- Job: carries a drone's aerials and radio receiver behind its tail, and survives knocks.
- Datum: deck surface, midway between two tail posts; y forward, z up, mm.
- Posts: 6 across at x = ±19, y = 0, standing 30 between two plates. The upper plate ends at y = -4.5.
- Video aerial: SMA socket, 6.35 thread, pointing back and up; 20 g, pulling 1.1 N at full thrust.
- Radio aerials: two 3 mm tubes in a V, or one T aerial laid crosswise.
- Receiver: 20 × 10, taped in, with a way out for its lead.
- Room: rotor discs of radius 102 turn about (±132, -3.5); tubes may cross them only well above z = 31.
- No fasteners to spare on the posts. Outdoors.
- 5,000 a year.

TPU survives tail strikes and can grip without screws, and 5,000 a year pays for a mould. Two closed sleeves, 29.8 mm tall, have 5.8 mm bores that stretch over the 6 mm posts. Shut in between the plates, they can neither lift nor turn.

The shell has 2.6 mm walls and is open below and toward the posts. Its rear face slopes at 50°, with a 6.5 mm hole for the SMA socket. Above it sits a tray 20.2 mm wide for the receiver, with a window in its front wall for the lead.

The tube holders splay 43° and rise 46°, so the tubes meet the disc plan about 18 mm above their mouths. Bores of 2.9 mm grip the tubes, which stop on a shoulder 10 mm in. These skewed holes are drilled after moulding, which saves two more slides. Two low side bosses take the T aerial. The outer walls of tray and aerial rings have 1° of draft.

The part in CadQuery (millimetres):

```python
"""Antenna cage."""

import math
import cadquery as cq

DECK_GAP = 30
TAIL_POST = (19, -110.5)
SPACER_D = 6
SLEEVE_D = 9.4
SLEEVE_GRIP, SLEEVE_LEAD, SLEEVE_END_PLAY = 0.2, 0.6, 0.2  # a sleeve is stretched over its post
SLEEVE_BORE = SPACER_D - SLEEVE_GRIP
CAGE_SLEEVE_H = DECK_GAP - SLEEVE_END_PLAY
CAGE_WALL = 2.6
DRAFT = 1  # degrees
CAGE_FRONT = -5.5
CAGE_ROWS = [(0, 16, -40.6, 10), (6, 15.8, -40.3, 9.5), (12, 15.6, -39.6, 8.5), (17, 15.4, -37.5, 7), (23, 15.2, -33.1, 5.5),
             (29, 15, -28.3, 4.5), (35, 14.8, -23.5, 4.5)]
CAGE_WEB = [(11.5, -8.2, 0), (19.2, -4.6, 0), (19.2, 0, 0), (14.8, 1, 0), (11.5, -5, 0)]  # fills the crease behind the sleeve
CAGE_WINDOW = [(-22.5, 2.8, 1), (-8.3, 2.8, 1), (-9.8, 21.8, 1.2), (-17, 16.5, 14), (-22.5, 7.5, 4)]
CHIN_NOTCH = [(6.8, 0, 0), (6, 5, 3.5)]
TRAY_FLOOR_Z, LIP_Y, LIP_TOP_Z = 27.6, -22.4, 33.6
TRAY_BASE_Z = TRAY_FLOOR_Z - CAGE_WALL
CROWN = [(5, 29.2, 1), (7.3, LIP_TOP_Z, 3), (13.4, LIP_TOP_Z, 2.5), (15.8, 28.5, 0)]  # from behind: the notch, and a rounded lip
TRAY_W, TRAY_WALL, TRAY_EDGE_R = 20.2, 3.7, 1.4  # takes a radio receiver of up to 20 x 10, taped to its floor
TRAY_SIDE = [(-5.8, 26, 0), (-6.1, 40, 3), (-11, 44.5, 2.5), (-21, 32.6, 2.5), (-23.2, 32.6, 0), (-23.2, 26, 0)]
TRAY_FRONT, TRAY_TOP_Z, BAR_EDGE_R = -9.2, 42.8, 1
TRAY_WINDOW_W, TRAY_WINDOW_Z, TRAY_WINDOW_R = 18.4, (28.8, 40.6), 1.5
FACE_CENTRE, FACE_SLOPE, FACE_HOLE_DEPTH = (-33, 23.2), 50, 8
SMA_HOLE = 6.5  # SMA bulkhead socket, 6.35 over its thread
KIDNEY_R, KIDNEY_W, KIDNEY_FROM, KIDNEY_ARC = 9.2, 5.4, -14, -44
AERIAL_D, AERIAL_GRIP, AERIAL_MOUTH = 3, 0.1, 4.2  # standard 3 mm antenna tube, or the arm of a T aerial
AERIAL_BORE = AERIAL_D - AERIAL_GRIP
TUBE_MOUTH, TUBE_SPLAY, TUBE_RISE = (20.4, -12.1, 31.2), 43, 46
TUBE_D, TUBE_L = 6.6, 12.5
TUBE_SEAT, WIRE_HOLE, WIRE_HOLE_L = 10, 2, 20  # the tube stops on a shoulder, and only its wire goes on
BOSS_AT, BOSS_X, BOSS_D = (-32.4, 7.8), 17.8, 7.2
RING_EDGE_R, NICK_D = 0.6, 3
SIDES = (1, -1)
LEAN = math.tan(math.radians(DRAFT))


def flipped(corners):
    return [(-x, y, r) for x, y, r in reversed(corners)]


def whole(half):
    return half + flipped([corner for corner in half if corner[0]])


def rounded(corners):
    """A flat face through corners (x, y, radius)."""
    face = cq.Sketch().face(cq.Wire.makePolygon([cq.Vector(x, y, 0) for x, y, _ in corners], close=True))
    for x, y, radius in corners:
        if radius:
            face = face.reset().vertices(cq.selectors.NearestToPointSelector((x, y, 0))).fillet(radius)
    return face.reset()


AERIAL_HOLE = AERIAL_BORE, AERIAL_MOUTH, 90


def sleeve_bore(height):
    """The room for a post, with a lead-in at each end."""
    r = SLEEVE_BORE / 2
    lower = [(0, 0), (r + SLEEVE_LEAD, 0), (r, SLEEVE_LEAD)]
    upper = [(x, height - z) for x, z in reversed(lower)]
    return cq.Workplane("XZ").polyline(lower + upper).close().revolve(360, (0, 0), (0, 1))


def cage_body(wall=0):
    """The cage's skin, or with a wall the room inside it, which is open below and toward the posts."""
    inset = wall / math.sin(math.radians(FACE_SLOPE))
    sections = [rounded(whole([(half - wall, rear + inset, radius - wall / 2), (half - wall, SLEEVE_D if wall else CAGE_FRONT, 0)]))
                .moved(cq.Location((0, 0, z)))
                for z, half, rear, radius in CAGE_ROWS]
    part = cq.Workplane(obj=cq.Solid.makeLoft([face.outerWire() for section in sections for face in section]))
    if wall:
        part = part.intersect(cq.Workplane("XY").box(100, 100, TRAY_FLOOR_Z - wall, centered=(True, True, False)))
    return part


def face_plane():
    slope = math.radians(FACE_SLOPE)
    return cq.Plane(origin=(0, *FACE_CENTRE), xDir=(1, 0, 0), normal=(0, -math.sin(slope), math.cos(slope)))


def face_holes():
    """The hole for the video antenna and the two kidney slots round it, on the sloping face."""
    def at(r, share):
        angle = math.radians(KIDNEY_FROM + share * KIDNEY_ARC)
        return r * math.cos(angle), r * math.sin(angle)

    inner, outer = KIDNEY_R - KIDNEY_W / 2, KIDNEY_R + KIDNEY_W / 2
    kidneys = (
        cq.Workplane(face_plane())
        .moveTo(*at(outer, 0))
        .threePointArc(at(outer, 0.5), at(outer, 1))
        .tangentArcPoint(at(inner, 1), relative=False)
        .threePointArc(at(inner, 0.5), at(inner, 0))
        .tangentArcPoint(at(outer, 0), relative=False)
        .close()
        .extrude(FACE_HOLE_DEPTH, both=True)
        .mirror("YZ", union=True)
    )
    return kidneys.union(cq.Workplane(face_plane()).circle(SMA_HOLE / 2).extrude(FACE_HOLE_DEPTH, both=True))


def tube_plane(side=1):
    """The mouth of a tube holder; z points out of it."""
    x, y, z = TUBE_MOUTH
    splay, rise = math.radians(side * TUBE_SPLAY), math.radians(TUBE_RISE)
    return cq.Plane(origin=(side * x, y, z), xDir=(math.cos(splay), math.sin(splay), 0),
                    normal=(math.cos(rise) * math.sin(splay), -math.cos(rise) * math.cos(splay), math.sin(rise)))


def boss_plane():
    return cq.Plane(origin=(BOSS_X, *BOSS_AT), xDir=(0, 1, 0), normal=(1, 0, 0))


def ring(plane, d, length):
    """A round holder for an aerial, below its mouth on the plane."""
    profile = rounded([(0, 0, 0), (0, -length, 0), (d / 2 + length * LEAN, -length, 0), (d / 2, 0, RING_EDGE_R)])
    part = cq.Workplane("XZ").placeSketch(profile).revolve(360, (0, 0), (0, 1))
    return cq.Workplane(obj=part.val().moved(plane.location))


def tray_side():
    """The right wall of the tray, with a rounded rim."""
    inner, outer, foot, rise = TRAY_W / 2, TRAY_W / 2 + TRAY_WALL, TRAY_SIDE[0][1], DECK_GAP
    section = (
        cq.Workplane("XZ")
        .polyline([(inner, foot), (outer, foot), (outer - rise * LEAN, foot + rise), (inner + rise * LEAN, foot + rise)])
        .close()
        .extrude(DECK_GAP)
    )
    return (
        cq.Workplane("YZ")
        .placeSketch(rounded(TRAY_SIDE))
        .extrude(2 * outer)
        .intersect(section)
        .faces("<X or >X")
        .edges()
        .filter(lambda edge: edge.Center().z > TRAY_FLOOR_Z + CAGE_WALL)
        .fillet(TRAY_EDGE_R)
    )


def tray_window():
    low, high = TRAY_WINDOW_Z
    return (
        cq.Workplane("XZ", origin=(0, TRAY_FRONT, (low + high) / 2))
        .rect(TRAY_WINDOW_W, high - low)
        .extrude(CAGE_WALL)
        .edges("|Y")
        .fillet(TRAY_WINDOW_R)
    )


def cage_moulding():
    """The cage as it leaves the mould, its tube holders still solid."""
    post_x, rear = TAIL_POST[0], CAGE_ROWS[0][2]
    lean = (TRAY_TOP_Z - TRAY_BASE_Z) * LEAN
    front_wall = [(TRAY_FRONT, TRAY_BASE_Z, 0), (TRAY_FRONT, TRAY_TOP_Z, BAR_EDGE_R), (TRAY_FRONT - CAGE_WALL + lean, TRAY_TOP_Z, BAR_EDGE_R),
                  (TRAY_FRONT - CAGE_WALL, TRAY_BASE_Z, 0)]
    above_floor = [(LIP_Y, TRAY_FLOOR_Z, 1), (0, TRAY_FLOOR_Z, 0), (0, TRAY_TOP_Z, 0), (LIP_Y - lean, TRAY_TOP_Z, 0)]
    # the shell; it ends in the tray's floor and two rounded lips
    crown = rounded(whole([*CROWN, (CROWN[-1][0], TRAY_TOP_Z, 0)]))
    part = (
        cage_body()
        .cut(cq.Workplane("XZ").placeSketch(crown).extrude(-rear))
        .cut(cq.Workplane("YZ").placeSketch(rounded(above_floor)).extrude(post_x, both=True))
        .cut(cq.Workplane("XY", origin=(0, TRAY_FRONT, 0)).box(TRAY_W, -TRAY_FRONT, DECK_GAP, centered=(True, False, False)))
    )
    # the tray's walls, and the window for the receiver's lead
    part = (
        part.union(tray_side())
        .union(cq.Workplane("YZ").placeSketch(rounded(front_wall)).extrude((TRAY_W + TRAY_WALL) / 2))
        .cut(tray_window())
    )
    # the boss for a crosswise aerial, the splayed tube holder, and the sleeve on its web
    part = (
        part.union(ring(boss_plane(), BOSS_D, BOSS_D))
        .union(ring(tube_plane(), TUBE_D, TUBE_L))
        .union(cq.Workplane("XY").placeSketch(rounded(CAGE_WEB)).extrude(TRAY_FLOOR_Z))
        .union(cq.Workplane("XY", origin=(post_x, 0, 0)).circle(SLEEVE_D / 2).extrude(CAGE_SLEEVE_H))
        .cut(sleeve_bore(CAGE_SLEEVE_H).translate((post_x, 0, 0)))
    )
    # the room inside, windows and holes
    part = (
        part.cut(cage_body(CAGE_WALL))
        .cut(cq.Workplane("YZ").placeSketch(rounded(CAGE_WINDOW)).extrude(post_x))
        .cut(cq.Workplane("XZ").placeSketch(rounded(whole(CHIN_NOTCH))).extrude(-rear))
        .cut(cq.Workplane("YZ").center(BOSS_AT[0], 0).circle(NICK_D / 2).extrude(post_x))
        .cut(face_holes())
        .copyWorkplane(cq.Workplane(boss_plane()))
        .cskHole(*AERIAL_HOLE, depth=BOSS_D)
    )
    # the left side is the right side's mirror image
    right = cq.Workplane("XY").box(100, 100, 100, centered=(False, True, True))
    return part.intersect(right).mirror("YZ", union=True)


result = cage_moulding()
for side in SIDES:
    mouth = cq.Workplane(tube_plane(side))
    result = result.copyWorkplane(mouth).cskHole(*AERIAL_HOLE, depth=TUBE_SEAT)
    result = result.copyWorkplane(mouth).hole(WIRE_HOLE, WIRE_HOLE_L)
```
